- The link that tips a robot's tool. It swings ±120° in a fork and holds the twist motor, 100 mm square.
- Datum: bend axis y (left positive) crossing twist axis x (forward).
- Left: bend reducer's output, 126 pilot, seat y = 68; fifteen M10 on a 106 circle, an 8 mm pin at the bottom. Its still case, 178 across, starts at y = 76.
- Right: hollow journal, 77 pilot, seat y = -68; six M6 on 64, cables through a 48 bore.
- Front, x = 125: twist reducer, 140 pilot that reaches back to x = 70, 16 M6 on 154.
- Rear, x = -120: hood, four M5 on 151.
- Stops: 40 mm dampers 84 from the bend axis at ±152°, y = -81 to -92.
- 10 mm gauge pins: (84, 0) on the right; 92 below the axis in front.
- Fork faces: y = 88 and -92.
- Peaks: 2.7 kN m bend, 1.5 twist.
- 300 a year.

Four faces at right angles round one motor make a box, so I sand-cast it in ductile iron round a single core and mill it from four sides. The core is a tunnel from rear to front, 110 mm high, which leaves 5 mm above and below the motor. A side channel, 22 mm high and 7 mm deep, leads the cables from the journal back under the hood; with the 5 mm beside the motor they have 12 x 22.

The left wall decides the tunnel's width. Fifteen M10 at 38 kN and a friction of 0.15 hold 15 x 38 x 0.15 x 0.053 = 4.5 kN m, 1.7 times the peak. They need thread, so the tunnel is drawn in to y = 53 and leaves 15 mm. The side faces are milled at y = ±73, 3 mm clear of the reducer's still case.

A lug on the right, about 44 mm square where it stands out, reaches to y = -90 and meets the dampers at about 122°. They press on its flat side 73 mm from the axis, so at peak torque it takes 2700 / 0.073 = 37 kN, about 20 MPa of shear beside its gauge hole. One gauge hole is reamed in that lug, the other in a small pad under the front.

The part in build123d (millimetres):

```python
"""Tilt housing."""

import math
from bisect import bisect
from collections import namedtuple
from functools import cache
from itertools import accumulate
from build123d import *

GAUGE = 10
DRAFT = 1.2
STOCK = 4
LEAD_IN = 0.8
SLIP = 0.02  # registers are H7, over the h6 pilots of motors and reducers
PITCH = {3: 0.5, 4: 0.7, 5: 0.8, 6: 1, 8: 1.25, 10: 1.5, 12: 1.75, 16: 2, 20: 1.5, 24: 3, 36: 2}  # M20 and M36 are fine threads
HEAD = {3: (5.5, 2.5), 4: (7, 3), 5: (8.5, 4), 6: (10, 5), 8: (13, 6), 10: (16, 8), 12: (18, 10), 16: (24, 14)}  # ISO 4762: head, key
DRILL_POINT = 140
TOP, BOTTOM, LEFT, RIGHT, FRONT, REAR = "+Z", "-Z", "+Y", "-Y", "+X", "-X"
WAY = {TOP: (0, 0, 1), BOTTOM: (0, 0, -1), LEFT: (0, 1, 0), RIGHT: (0, -1, 0), FRONT: (1, 0, 0), REAR: (-1, 0, 0)}
Flat = namedtuple("Flat", "at size stock void", defaults=(STOCK + 4, 0))  # an open face; size: a diameter, or length, width and corner radius
Recess = namedtuple("Recess", "at size stock void", defaults=(STOCK + 4, 0))  # a spot face or pocket, with walls
Spigot = namedtuple("Spigot", "at d outer height")  # a ring cut away round a pin that stays
Seat = namedtuple("Seat", "at d depth void", defaults=(0,))  # a bore with a lead-in; void: the hole that is there before
Keyway = namedtuple("Keyway", "at length width depth")
Drill = namedtuple("Drill", "at d depth")
Ream = namedtuple("Ream", "at d depth")
Tap = namedtuple("Tap", "at d depth")


def side(up, at=(0, 0, 0)):
    return Plane(Vector(at), x_dir=(0, 1, 0) if up in (FRONT, REAR) else (1, 0, 0), z_dir=WAY[up])


def polar(r, angle):
    return r * math.cos(math.radians(angle)), r * math.sin(math.radians(angle))


def spots(at, up, points):
    return [side(up, at).from_local_coords(p) for p in points]


def circle(at, up, d, count, start=0):
    return spots(at, up, [polar(d / 2, start + 360 * k / count) for k in range(count)])


def oblong(length, width, r, u=0, v=0):
    return [(u + a * (length / 2 - r), v + b * (width / 2 - r), r) for a, b in ((1, 1), (-1, 1), (-1, -1), (1, -1))]


Reducer = namedtuple("Reducer", "output length case case_z flange flange_z ring ring_count ring_screw bolts group bolt bore sun ratio")
BEND_GEAR = Reducer(126, 74, 178, (8, 74), 210, (44, 58), 194, 16, 8, 106, 5, 10, 0, 9, 57)
TWIST_GEAR = Reducer(110, 69, 140, (6, 92), 168, (22, 37), 154, 16, 6, 76, 3, 12, 0, 9, 101)
REGISTER = 5
Ring = namedtuple("Ring", "bore outer width")
LINK_DOWEL = Ring(0, 10, 24)
WRIST_DOWEL = Ring(0, 8, 20)


def ring_holes(gear, at=(0, 0, 0), up=TOP):
    return circle(at, up, gear.ring, gear.ring_count, 180 / gear.ring_count)


def output_holes(gear, at=(0, 0, 0), up=TOP):
    """Three groups of bolts, one in each post of the carrier."""
    step = math.degrees((HEAD[gear.bolt][0] + 5) / (gear.bolts / 2))
    return spots(at, up, [polar(gear.bolts / 2, 120 * post - 90 + step * (k - (gear.group - 1) / 2)) for post in range(3) for k in range(gear.group)])


def output_dowel(gear, at=(0, 0, 0), up=TOP):
    return circle(at, up, gear.bolts, 1, 90)


def dowel_hole(at, dowel=LINK_DOWEL, spare=0, play=0):
    return Ream(at, dowel.outer + play, dowel.width / 2 + spare)


def register(at, d, depth, void=0):
    return Seat([at], d + SLIP, depth, void)


DAMPER_FACE = 92
DAMPER_R = 84
TILT_LUG = 48
TWIST_GAUGE = 92
MOTOR_TUNNEL = 110
TILT_REAR, TILT_FRONT, TILT_SIDE = -120, 125, 73
TILT_LUG_AT = Vector(DAMPER_R - 4, 2 - DAMPER_FACE, 0)
TILT_ROWS = [(TILT_REAR - 6, 70, 70, 5), (-75, 76, 78, 6), (0, 78, 79, 6), (60, 78, 78, 5), (95, 83, 82, 2.4), (TILT_FRONT + 6, 85, 85, 2)]
BEND_SEAT = Vector(0, TILT_SIDE - REGISTER, 0)
JOURNAL_BORE = 48
JOURNAL_PILOT = 77
JOURNAL_CIRCLE = 64
HOOD_SCREWS, JOURNAL_SCREWS = circle((TILT_REAR, 0, 0), REAR, 151, 4, 45), circle(-BEND_SEAT, RIGHT, JOURNAL_CIRCLE, 6, 30)
TILT_TUNNEL = [(35, 37, 18), *oblong(MOTOR_TUNNEL, MOTOR_TUNNEL, 22)[1:3], (35, -37, 18)]  # on the left it leaves 15 of thread for the bend bolts
CABLE_WAY = (24, 22, 6, -50)  # beside the twist motor, from the journal to the plugs under the hood
TILT_CUTS = {
    FRONT: [Flat([(TILT_FRONT, 0, 0)], 220, 8, 100), register((TILT_FRONT, 0, 0), TWIST_GEAR.case, 57, 108), Tap(ring_holes(TWIST_GEAR, (TILT_FRONT, 0, 0), FRONT), 6, 13),
            Ream([(TILT_FRONT, 0, -TWIST_GAUGE)], GAUGE, 14)],
    REAR: [Flat([(TILT_REAR, 0, 0)], 200, 8, 100), Tap(HOOD_SCREWS, 5, 13)],
    LEFT: [Recess([(0, TILT_SIDE, 0)], BEND_GEAR.case + 4, 14), register((0, TILT_SIDE, 0), BEND_GEAR.output, REGISTER), Tap(output_holes(BEND_GEAR, BEND_SEAT, LEFT), BEND_GEAR.bolt, 19),
           dowel_hole(output_dowel(BEND_GEAR, BEND_SEAT, LEFT), WRIST_DOWEL)],
    RIGHT: [Recess([(0, -TILT_SIDE, 0)], 110, 14), Seat([(0, -TILT_SIDE, 0)], JOURNAL_PILOT, REGISTER), Seat([-BEND_SEAT], JOURNAL_BORE, 15),
            Tap(JOURNAL_SCREWS, 6, 15), Recess([(DAMPER_R, 3 - DAMPER_FACE, 0)], 22), Ream([(DAMPER_R, 3 - DAMPER_FACE, 0)], GAUGE, 11)]}


def belt(wheels, grow=0):
    """The face inside a band laid anticlockwise round circles (u, v, radius); a negative radius hollows the outline."""
    wheels = [(Vector(u, v), r + grow) for u, v, r in wheels]
    runs = []
    for (a, ra), (b, rb) in zip(wheels, wheels[1:] + wheels[:1]):
        normal = (b - a).normalized().rotate(Axis.Z, -math.degrees(math.acos((ra - rb) / (b - a).length)))
        runs.append((a + normal * ra, b + normal * rb))
    edges = []
    for (start, end), (following, _) in zip(runs, runs[1:] + runs[:1]):
        edges += [Edge.make_line(start, end), Edge.make_tangent_arc(end, end - start, following)]
    return Face(Wire(edges))


def slab(outline, plane, low, high):
    return Solid.extrude(plane.offset(low) * outline, plane.z_dir * (high - low))


def rod(d, plane, low, high):
    return Solid.make_cylinder(d / 2, high - low, plane.offset(low))


def pillow(outline, plane, above, below=0, edge=0, draft=DRAFT):
    """A cast or forged block, drafted away from the plane to both sides, with rounded edges."""
    with BuildPart() as block:
        for height in filter(None, (above, -below)):
            face = Plane.XY * outline
            extrude(face if height > 0 else -face, amount=abs(height), taper=draft)
            if edge:
                fillet(block.edges().group_by(Axis.Z)[-1 if height > 0 else 0], edge)
    return block.part.solid().moved(plane.location)


def section_of(profile):
    """A half section through (radius, height) points; a third number rounds that corner."""
    with BuildSketch(Plane.XZ) as half:
        with BuildLine():
            Polyline(*[p[:2] for p in profile], close=True)
        make_face()
        for p in profile:
            if len(p) > 2:
                fillet(half.vertices().sort_by_distance((*p[:2], 0))[0], p[2])
    return half.sketch


def turned(profile, plane=Plane.XY):
    with BuildPart() as round_part:
        revolve(section_of(profile), Axis.Z)
    return round_part.part.solid().moved(plane.location)


def loft_section(x, y0, y1, half, n):
    """A full oval across X, drafted toward +Z and -Z; n is 2 for an ellipse and 7 for a rounded box."""
    y, wide, edges = (y0 + y1) / 2, (y1 - y0) / 2, []
    lean = half * math.tan(math.radians(DRAFT)) * min(n - 2, 1)
    for high in (half, -half):
        turns = [k * math.pi / 400 for k in range(401)]
        rise = [abs(math.sin(t)) ** (2 / n) if 0 < k < 400 else 0 for k, t in enumerate(turns)]
        fine = [Vector(x, y + (wide - lean * r) * math.copysign(abs(math.cos(t)) ** (2 / n), math.cos(t)), high * r) for t, r in zip(turns, rise)]
        run = [0, *accumulate((b - a).length for a, b in zip(fine, fine[1:]))]
        marks = [(bisect(run, s := run[-1] * k / 16) - 1, s) for k in range(1, 16)]
        points = [fine[0], *(fine[i] + (fine[i + 1] - fine[i]) * ((s - run[i]) / (run[i + 1] - run[i])) for i, s in marks), fine[-1]]
        ways = [Vector(0, -lean, way * high).normalized() * (run[-1] / 16) for way in (1, -1)]
        edges.append(Edge.make_spline(points, ways, parameters=list(range(17)), scale=False))
    return Wire(edges)


def lofted(rows, plane, count=24):
    """A smooth body along the plane's x through rows (x, y0, y1, half height, n), on curves that never overshoot them."""
    steps = [math.hypot(b[0] - a[0], max(abs(v - u) for u, v in zip(a[1:4], b[1:4]))) for a, b in zip(rows, rows[1:])]
    rates = [[(v - u) / h for u, v in zip(a, b)] for a, b, h in zip(rows, rows[1:], steps)]
    slopes = [rates[0], *([2 * p * q / (p + q) if p * q > 0 else 0 for p, q in zip(a, b)] for a, b in zip(rates, rates[1:])), rates[-1]]
    sections = []
    for i in range(count):
        s, k = i * sum(steps) / (count - 1), 0
        while k < len(steps) - 1 and s > steps[k]:
            s, k = s - steps[k], k + 1
        t, h = s / steps[k], steps[k]
        row = [(1 + 2 * t) * (1 - t) ** 2 * a + t * (1 - t) ** 2 * h * p + t * t * (3 - 2 * t) * b + t * t * (t - 1) * h * q
               for a, b, p, q in zip(rows[k], rows[k + 1], slopes[k], slopes[k + 1])]
        sections.append(plane * loft_section(*row))
    return Solid.make_loft(sections)


def drill_tip(d):
    return d / 2 / math.tan(math.radians(DRILL_POINT / 2)) if d <= 25 else 0


def tap_drill(d):
    return round((d - PITCH[d]) * 20) / 20


def cutter(cut):
    """What a machined feature takes away, with its face on z = 0."""
    if isinstance(cut, (Flat, Recess)):
        return slab(belt(oblong(*(*cut.size, 11)[:3])), Plane.XY, 0, cut.stock) if isinstance(cut.size, tuple) else rod(cut.size, Plane.XY, 0, cut.stock)
    if isinstance(cut, Keyway):
        return slab(belt([(s * (cut.length - cut.width) / 2, 0, cut.width / 2) for s in (1, -1)]), Plane.XY, -cut.depth, 1)
    r = cut.d / 2
    if isinstance(cut, Spigot):
        return turned([(r, 0), (cut.outer / 2, 0), (cut.outer / 2, cut.height), (r - LEAD_IN, cut.height), (r, cut.height - LEAD_IN)])
    if isinstance(cut, Seat):
        return turned([(0, -cut.depth), (r, -cut.depth), (r, -LEAD_IN), (r + LEAD_IN, 0), (0, 0)])
    if isinstance(cut, Drill):
        return turned([(0, -cut.depth - drill_tip(cut.d)), (r, -cut.depth), (r, 0), (0, 0)])
    pilot, deep = (tap_drill(cut.d), cut.depth + 3 * PITCH[cut.d]) if isinstance(cut, Tap) else (cut.d - 0.3, cut.depth + 2)
    return turned([(0, -deep - drill_tip(pilot)), (pilot / 2, -deep), (pilot / 2, -cut.depth), (r, -cut.depth), (r, 0), (0, 0)])


def machine(cuts, places=(Location(),)):
    """Cuts the listed faces, seats and holes into the part that is being built; they count from each of the places."""
    for up, features in cuts.items():
        for cut in features:
            tool = cutter(cut)
            add([tool.moved(place * side(up, at).location) for place in places for at in cut.at], mode=Mode.SUBTRACT)


@cache
def tilt_skin():
    with BuildPart() as skin:
        add(lofted([(x, -high, high, wide, n) for x, high, wide, n in TILT_ROWS], side(RIGHT)))
        add(pillow(belt(oblong(TILT_LUG, TILT_LUG, 6, TILT_LUG_AT.X)), side(RIGHT), -TILT_LUG_AT.Y))
        add(pillow(belt(oblong(32, 34, 6, TILT_FRONT - 12, 4 - TWIST_GAUGE)), side(RIGHT), 14, 14, edge=4))
    return skin.part


def tilt_room():
    return slab(belt(TILT_TUNNEL), side(FRONT), TILT_REAR - 50, TILT_FRONT + 50) + slab(belt(oblong(*CABLE_WAY)), side(FRONT), TILT_REAR - 50, 0)


with BuildPart() as housing:
    add(tilt_skin())
    add(tilt_room(), mode=Mode.SUBTRACT)
    machine(TILT_CUTS)

result = housing.part
```
